The headrest of an operating table hangs on a chain of flat links that the surgeon sets by hand. This link joins two clamped joints low in the chain.

Datum: first joint, x forward, z up.
- Second joint: x = 143, z = −96.
- The neighbouring links, also 20 mm thick, lie on opposite faces, one at each joint: on the +y face at the first, on the −y face at the second. The clamp screws' lengths suit 20 mm links.
- Each joint has a toothed disc of 30 mm diameter against this link, held by two 4 mm pins, 4.5 mm long, at 10.5 mm either side of the joint along x.
- First joint: an M8 screw passes through freely.
- Second joint: an M8 hexagon screw is fixed in this link, with its head on the face away from the neighbour.
- Load: 200 N on the headrest, up to 16 N·m at a joint.
- Lifted on and off by hand; wiped with disinfectant.
- 300 a year.

Aluminium 6061-T6 is plenty here. Even at 34 mm wide, a 20 mm plate sees only 16,000/(20 × 34²/6) = 4 MPa in its own plane, and the link weighs a third of a steel one.

The thickness is that of the neighbouring links, which the clamp screws are sized for. At the second joint the screw's head is pulled against the outer face every time the joint is set, so the clamping force does not hang on the aluminium thread. The M8 thread only keeps the screw in place, and at 20 mm, or 2.5 diameters, it is ample. The first joint has a plain 9 mm hole.

The outline is two rounded ends joined by straight edges, with radii of 24 and 17 mm. Both cover the 15 mm radius of the discs, so the discs are backed over their whole face. The pin holes are blind, 6 mm deep, and drilled from the face that the disc lies on, so the disc covers them. Holes right through would be wrong for a part that is wiped clean: the pins fill only 4.5 mm, and behind each a pocket 4 mm wide and 15.5 mm deep would stay open on the outer face, where no cloth reaches.

It is laser-cut, drilled from both faces and tapped in a jig, tumbled to take off the edges, and anodised against disinfectant.

The part in build123d (millimetres):

```python
"""Holder lower link."""

from math import acos, atan2, cos, dist, radians, sin, tan
from build123d import *

Y = Vector(0, 1, 0)
SIDES = (-1, 1)
HOLDER_T = 20
DISC_PIN_X, DISC_PIN_HOLE = 10.5, 6  # the holes' depth; the pins are 4.5 long
HOLDER_JOINTS = [(818, 775), (822, 675), (965, 579), (949, 738)]
CLEAR = {3: 3.4, 4: 4.5, 5: 5.5, 6: 6.6, 8: 9, 10: 11, 16: 17}


def closed_face(runs):
    """A face from runs of one point or of three (an arc), joined by straight lines."""
    edges = []
    for run, following in zip(runs, runs[1:] + runs[:1]):
        if len(run) == 3:
            edges.append(Edge.make_three_point_arc(*run))
        if (run[-1] - following[0]).length > 1e-6:
            edges.append(Edge.make_line(run[-1], following[0]))
    face = Face(Wire(edges))
    return face if face.normal_at().Z > 0 else -face


def outline(corners):
    """A face through corners (u, v), or (u, v, radius) where the corner is rounded."""
    points, runs = [Vector(c[0], c[1]) for c in corners], []
    for k, (corner, here) in enumerate(zip(corners, points)):
        back, ahead = (points[k - 1] - here).normalized(), (points[(k + 1) % len(points)] - here).normalized()
        radius, half = corner[2] if len(corner) > 2 else 0, acos(max(-1, min(1, back.dot(ahead)))) / 2
        runs.append([here + back * (radius / tan(half)), here + (back + ahead).normalized() * (radius / sin(half) - radius), here + ahead * (radius / tan(half))] if radius else [here])
    return closed_face(runs)


def belt(circles):
    """The face inside a belt laid anticlockwise round circles (u, v, radius); a negative radius is a hollow, none a corner."""
    circles = [(*c, 0)[:3] for c in circles]
    normals = [atan2(b[1] - a[1], b[0] - a[0]) - acos((a[2] - b[2]) / dist(a[:2], b[:2])) for a, b in zip(circles, circles[1:] + circles[:1])]
    runs = []
    for k, (u, v, radius) in enumerate(circles):
        turn = (normals[k] - normals[k - 1]) % radians(360) - radians(360) * (radius < 0)
        runs.append([Vector(u + radius * cos(normals[k - 1] + turn * f), v + radius * sin(normals[k - 1] + turn * f)) for f in ((0, 0.5, 1) if radius else (0,))])
    return closed_face(runs)


def about(origin, corners):
    return [(c[0] - origin[0], c[1] - origin[1], *c[2:]) for c in corners]


def side_plate(face, thickness, y=0, mode=Mode.ADD):
    """Extrudes a face drawn in x and z evenly about y."""
    extrude(Plane.XZ.offset(-y - thickness / 2) * face, thickness, mode=mode)


def turned(profile, plane=Plane.XY, mode=Mode.ADD):
    """Revolves corners (radius, height) about the plane's normal."""
    revolve(plane * (Plane.XZ * outline(profile)), Axis(plane.origin, plane.z_dir), mode=mode)


def drill(points, along, diameter, depth, sink=0):
    """Holes from the points; sink is the diameter of a 90 degree countersink. A hole at a thread's size is tapped."""
    radius = diameter / 2
    mouth = [(sink / 2, 0), (radius, sink / 2 - radius)] if sink else [(radius, 0)]
    for point in points:
        turned([(0, 0), *mouth, (radius, depth), (0, depth)], Plane(origin=point, z_dir=along), Mode.SUBTRACT)


def cross_holes(points, diameter, width):
    """Holes along y at (x, z), through a piece of that width."""
    drill([(x, -width / 2, z) for x, z in points], Y, diameter, width)


def holder_link(circles, joints, thickness, bores, disc_sides):
    """bores: a plain or a tapped hole for each joint. disc_sides: the face, toward +y (1) or -y (-1), that each joint's toothed disc lies on; two blind holes in it take the disc's pins."""
    with BuildPart() as part:
        side_plate(belt(about(joints[0], circles)), thickness)
        for (x, z), bore, side in zip(about(joints[0], joints), bores, disc_sides):
            cross_holes([(x, z)], bore, thickness)
            drill([(x + s * DISC_PIN_X, side * thickness / 2, z) for s in SIDES], Y * -side, 4, DISC_PIN_HOLE)
    return part.part


k = 1
radii = (24, 17)
bores = (CLEAR[8], 8)
disc_sides = (1, -1)  # the neighbouring links lie on opposite faces

a, b = HOLDER_JOINTS[k : k + 2]

result = holder_link([(*a, radii[0]), (*b, radii[1])], [a, b], HOLDER_T, bores, disc_sides)
```
